When a humanoid rolls over its left side, this cover lands between the floor and the hip's belt drive. It moves with the thigh. Origin: the hip centre, thigh hanging.

Interfaces:
- Thigh plate: outside face 66.5 outboard, M4 threads at 42 ahead and behind, 82 below, and at 45 ahead and behind, 30 below.
- Belt housing on that plate: 19 proud, 30 mm radius round the hip axis, running on downward past the cover.
- Above sits the pelvis's yaw bearing, 70 mm across, on the vertical through the origin, its underside 80 up. With the thigh hanging, the leg swings 30° outward about the fore-and-aft axis and must not touch it. Less swing is acceptable with the thigh lifted.
- A loose tab, 26 × 54 × 4, hangs behind the front edge: one tapping screw 80 outboard, 75.5 ahead, 89 below.

The hanging hand passes 155 outboard; stay within 135. White, two a year.

Outward swing shapes this cover. Its top inner corner, 67 mm out and 56 mm up, would turn to 30 mm out and 82 mm up at 30°, inside the yaw bearing. A notch in the top therefore runs out to 82 mm, and the corner left there passes outside the bearing. The rest of the top stays, because it covers the joint.

The shell is a deep, rounded box with a 2.5 mm wall, printed in PA12 powder and painted. It reaches 117 mm outboard, well clear of the belt housing, so it can give in a roll before it touches. It is open toward the thigh and below, where the belt housing runs on.

Four hollow pillars lead a landing straight to the thigh plate instead of through the shell's edges. M4 × 10 screws sit at their feet, driven from outside.

Behind the front's lower edge is a flat seat with a small ledge over it. The tab lies against both, so one screw is enough to keep it from turning.

CAD program (build123d, mm):

```python
"""Left hip guard."""

import math
from bisect import bisect
from functools import cache
from itertools import accumulate
from typing import NamedTuple
from build123d import *

HIP_DROP = 78  # from the hip yaw output down to the hip centre
LEAD_IN = 0.3
PILOT = 1.5
PLATE = 8
CLEARANCE = {2.5: 2.9, 2.9: 3.4, 3: 3.4, 4: 4.5, 5: 5.5, 6: 6.6, 8: 9}
CAP_HEAD = {2.5: 4.5, 2.9: 5.5, 3: 5.5, 4: 7, 5: 8.5, 6: 10, 8: 13}
CAP, BUTTON, SUNK, TAPPING = "ISO4762", "ISO7380", "ISO10642", "TAPPING"  # machine screws and plain nuts go on with medium threadlocker


class Gear(NamedTuple):
    """A flat strain-wave set on its crossed-roller output bearing."""

    size: int
    ring: float  # outside of bearing and circular spline
    circle: float  # of the twelve screws through both
    screw: float
    head: float  # where their heads bear
    nose: float  # the output's pilot
    out_circle: float
    out_screw: float
    out_count: int
    bearing: float  # length of the bearing
    cup: float  # length of the flexspline
    spline: float  # width of the teeth
    pitch: float  # pitch diameter
    flex_circle: float
    flex_bore: float  # centres the flexspline on the output
    wave_bore: float  # centres the wave generator on its shaft
    wave_circle: float  # of its four M3

    @property
    def back(self):
        return self.bearing + self.cup

    @property
    def flange(self):
        """Diameter, front and back of the shaft's flange that carries the wave generator."""
        return self.wave_circle + 9, self.back - 0.5 - WAVE_FLANGE, self.back - 0.5


G25 = Gear(25, 85, 75, 3, 9, 54, 40, 5, 8, 16, 17, 7, 64, 30, 20, 24, 30)
WAVE_FLANGE = 3
PITCH_OUT = 27
CROSS_HEIGHT = 60
THIGH_OUT = SHANK_OUT = PITCH_OUT + G25.back - PILOT  # inside faces of the outer plates
WALL = 2.5
HIP_GUARD_SKIN = ((-120, -12, 117, -82, 74, 4.5, 0), (-60, -12, 116, -81, 73, 4.5, 0), (-10, -4, 109, -70, 66, 4, 0), (56, 8, 97, -56, 54, 3.6, 0))
HIP_GUARD = ((67, 70), (67, 40), (54, 30), (54, 18), (64, 8), (68, -40), (68, -103), (102, -103), (108, -112), (130, -112), (130, 70))
HIP_NOTCH, HIP_NOTCH_R = ((50, -40), (82, -40), (82, 28), (50, 28)), 8  # in the guard's top, seen from above: passes the yaw bearing when the hip rolls outward
HIP_TAB, HIP_TAB_SPOT, HIP_TAB_TOP = (26, 54, 4), (80, -75.5, -89), 7  # hangs behind the guard's front: its size, its screw, its top above that
X, Y, Z = Vector(1, 0, 0), Vector(0, 1, 0), Vector(0, 0, 1)


def aim(point, way, x_dir=None):
    """A place at the point whose z looks along the way."""
    return Plane(origin=point, x_dir=x_dir, z_dir=way).location


def outline(points, radius=0, plane=Plane.XY):
    with BuildSketch(plane) as sketch:
        Polygon(*(points if turning(points) > 0 else points[::-1]), align=None)
        if radius:
            fillet(sketch.vertices(), radius)
    return sketch.sketch


def turning(points):
    return sum(a[0] * b[1] - a[1] * b[0] for a, b in zip(points, [*points[1:], points[0]]))


def half_section(*corners, edge=LEAD_IN):
    """The section of a turned piece from (diameter, z) corners, with every square outside edge chamfered."""
    points, broken = [Vector(d / 2, z) for d, z in corners], []
    sense = turning(corners)
    for before, point, after in zip([points[-1], *points], points, [*points[1:], points[0]]):
        a, b = point - before, after - point
        if edge and point.X and abs(a.dot(b)) < 1e-9 and a.cross(b).Z * sense > 0 and min(a.length, b.length) > 2.2 * edge:
            broken += [point - a.normalized() * edge, point + b.normalized() * edge]
        else:
            broken.append(point)
    return outline([(p.X, p.Y) for p in broken], plane=Plane.XZ)


def spun(*corners, edge=0):
    with BuildPart() as tool:
        revolve(half_section(*corners, edge=edge), Axis.Z)
    return tool.part


def keep(tool):
    add(tool, mode=Mode.INTERSECT)


def drop(*tools):
    add(list(tools), mode=Mode.SUBTRACT)


def cut(tool, *places):
    add([place * tool for place in places], mode=Mode.SUBTRACT)


def rod(d, z0, z1, *places):
    return [place * Solid.make_cylinder(d / 2, abs(z1 - z0), Plane.XY.offset(min(z0, z1))) for place in places or [Pos()]]


def block(xs, ys, zs):
    return Solid.make_box(*(abs(b - a) for a, b in (xs, ys, zs)), Plane((min(xs), min(ys), min(zs))))


def front_plane(y):
    """Sketch in (x, z); extrudes forward, toward -y."""
    return Plane.XZ.offset(-y)


class Bolts(NamedTuple):
    """Like screws. A spot lies under a head, with z away from the tip; the thread takes hold after the grip; sink is the counterbore."""

    kind: str
    d: float
    length: float
    grip: float
    spots: list
    sink: float = 0

    @property
    def name(self):
        label = {CAP: "Cap screw M", BUTTON: "Button screw M", SUNK: "Countersunk screw M", TAPPING: "Tapping screw "}[self.kind]
        return f"{label}{self.d:g}x{self.length:g}"

    @property
    def well(self):
        return math.ceil(2 * (1.9 * self.d if self.kind == BUTTON else CAP_HEAD[self.d]) + 1) / 2

    def at(self, *places):
        return self._replace(spots=[place * spot for place in places for spot in self.spots])


def bolts(kind, d, length, grip, way, points, sink=0):
    return Bolts(kind, d, length, grip, [aim(point, way) for point in points], sink)


def holes(*sets):
    """Clearance holes, with their counterbores or countersinks."""
    for b in sets:
        clear = CLEARANCE[b.d]
        if b.kind == SUNK:
            head = [(0, 0), (2.24 * b.d + 0.2, 0), (clear, (clear - 2.24 * b.d - 0.2) / 2)]
        else:
            head = [(0, b.sink), (b.well, b.sink), (b.well, 0), (clear, 0)] if b.sink else [(0, 0), (clear, 0)]
        cut(spun(*head, (clear, -b.grip), (0, -b.grip)), *b.spots)


def section(z, x0, x1, y0, y1, n, mid):
    """One row's outline: two super-elliptic arcs that meet on the widest line."""
    x, half, arcs = (x0 + x1) / 2, (x1 - x0) / 2, []
    for depth in (y1 - mid, y0 - mid):
        turns = [k * math.pi / 200 for k in range(201)]
        fine = [Vector(x + half * math.copysign(abs(math.cos(t)) ** (2 / n), math.cos(t)), mid + depth * round(math.sin(t), 12) ** (2 / n), z) for t in turns]
        run = [0, *accumulate((b - a).length for a, b in zip(fine, fine[1:]))]
        spots = [(bisect(run, s := run[-1] * k / 12) - 1, s) for k in range(1, 12)]
        points = [fine[0], *(fine[i] + (fine[i + 1] - fine[i]) * ((s - run[i]) / (run[i + 1] - run[i])) for i, s in spots), fine[-1]]
        ways = [Y * math.copysign(run[-1] / 12, way * depth) for way in (1, -1)]
        arcs.append(Edge.make_spline(points, ways, parameters=list(range(13)), scale=False))
    return Wire(arcs)


def rounded_end(row, depth, how):
    """Rows that close an end over that depth, as a "dome" or "flat" with a rounded edge."""
    z, x0, x1, y0, y1, n, mid = row
    x, rows = (x0 + x1) / 2, []
    for f in (0.12, 0.2, 0.3, 0.4, 0.5, 0.6, 0.7, 0.8, 0.87, 0.93, 0.97, 0.99, 1):
        k, edge = (f, 0) if how == "dome" else (1, abs(depth) * (1 - f))
        rows.append((z + depth * (1 - math.sqrt(1 - f * f)), x + (x0 - x) * k + edge, x + (x1 - x) * k - edge, mid + (y0 - mid) * k + edge, mid + (y1 - mid) * k - edge, n, mid))
    return rows


def evened(rows, count):
    """Rows at even steps, on curves that pass through the given ones without overshoot."""
    steps = [math.hypot(b[0] - a[0], max(abs(v - u) for u, v in zip(a[1:5], b[1:5]))) for a, b in zip(rows, rows[1:])]
    rates = [[(v - u) / h for u, v in zip(a, b)] for a, b, h in zip(rows, rows[1:], steps)]
    slopes = [rates[0], *([2 * p * q / (p + q) if p * q > 0 else 0 for p, q in zip(a, b)] for a, b in zip(rates, rates[1:])), rates[-1]]
    starts, even = [0, *accumulate(steps)], []
    for i in range(count):
        s = i * starts[-1] / (count - 1)
        k = min(bisect(starts, s), len(steps)) - 1
        t, h = (s - starts[k]) / steps[k], steps[k]
        even.append([(1 + 2 * t) * (1 - t) ** 2 * a + t * (1 - t) ** 2 * h * p + t * t * (3 - 2 * t) * b + t * t * (t - 1) * h * q for a, b, p, q in zip(rows[k], rows[k + 1], slopes[k], slopes[k + 1])])
    return even


@cache
def skin(rows, inset=0, bottom=None, top=None):
    """The solid through the rows, less the inset all round. An end is (depth, how) or open; the further in, the further it runs past an open end."""
    def slope(k, i):
        a, b = rows[max(k - 1, 0)], rows[min(k + 1, len(rows) - 1)]
        return (b[i] - a[i]) / (b[0] - a[0])

    laid = [(r[0], *(r[i] + inset * math.hypot(1, slope(k, i)) * (1 if i % 2 else -1) for i in range(1, 5)), *r[5:]) for k, r in enumerate(rows)]
    for way, end in ((1, bottom), (-1, top)):
        first, *rest = laid[::way]
        first = (first[0] + way * (inset if end else -0.2 * inset), *first[1:])
        laid = [*(rounded_end(first, way * (end[0] - inset), end[1]) if end else [first]), *rest][::way]
    return Solid.make_loft([section(*row) for row in evened(laid, 24 if bottom or top else 12)])


def prism(points, ys, radius=0):
    """An outline seen from the front, drawn through from one y to another."""
    return Solid.extrude(outline(points, radius, front_plane(ys[0])).face(), Y * (ys[1] - ys[0]))


def posts(b, reach=150):
    """Pillars in a cover that stand on what its screws go into."""
    return rod(b.well + 4, -b.grip, reach, *b.spots)


HIP_GUARD_BOLTS = bolts(CAP, 4, 10, 3, X, [(THIGH_OUT + PLATE + 3, y, -82) for y in (-42, 42)] + [(THIGH_OUT + PLATE + 3, y, -30) for y in (-45, 45)], sink=60)
HIP_TAB_AT, HIP_TAB_BOLTS = aim(HIP_TAB_SPOT, -Y, X), bolts(TAPPING, 2.9, 9.5, 3, Z, [(0, 0, 3)], sink=4)


@cache
def make_left_hip_guard():
    (width, _, thick), (x, y, z) = HIP_TAB, HIP_TAB_SPOT
    sides, top = (x - width / 2 - 2, x + width / 2 + 1), z + HIP_TAB_TOP + 0.2
    seat = [block(sides, (-100, y), (-130, top)), block(sides, (-100, y + thick), (top, top + 3))]  # the tab lies on it, under a ledge
    with BuildPart() as guard:
        add(skin(HIP_GUARD_SKIN, 0, top=(24, "flat")))
        drop(skin(HIP_GUARD_SKIN, WALL, top=(24, "flat")) - [*posts(HIP_GUARD_BOLTS), *seat])
        keep(prism(HIP_GUARD, (-100, 100)))
        extrude(outline(HIP_NOTCH, HIP_NOTCH_R, Plane.XY.offset(CROSS_HEIGHT / 2)), HIP_DROP, mode=Mode.SUBTRACT)
        add(rod(HIP_GUARD_BOLTS.well + 3, -HIP_GUARD_BOLTS.grip, 0, *HIP_GUARD_BOLTS.spots))
        holes(HIP_GUARD_BOLTS, HIP_TAB_BOLTS.at(HIP_TAB_AT))
    return guard.part


result = make_left_hip_guard()
```
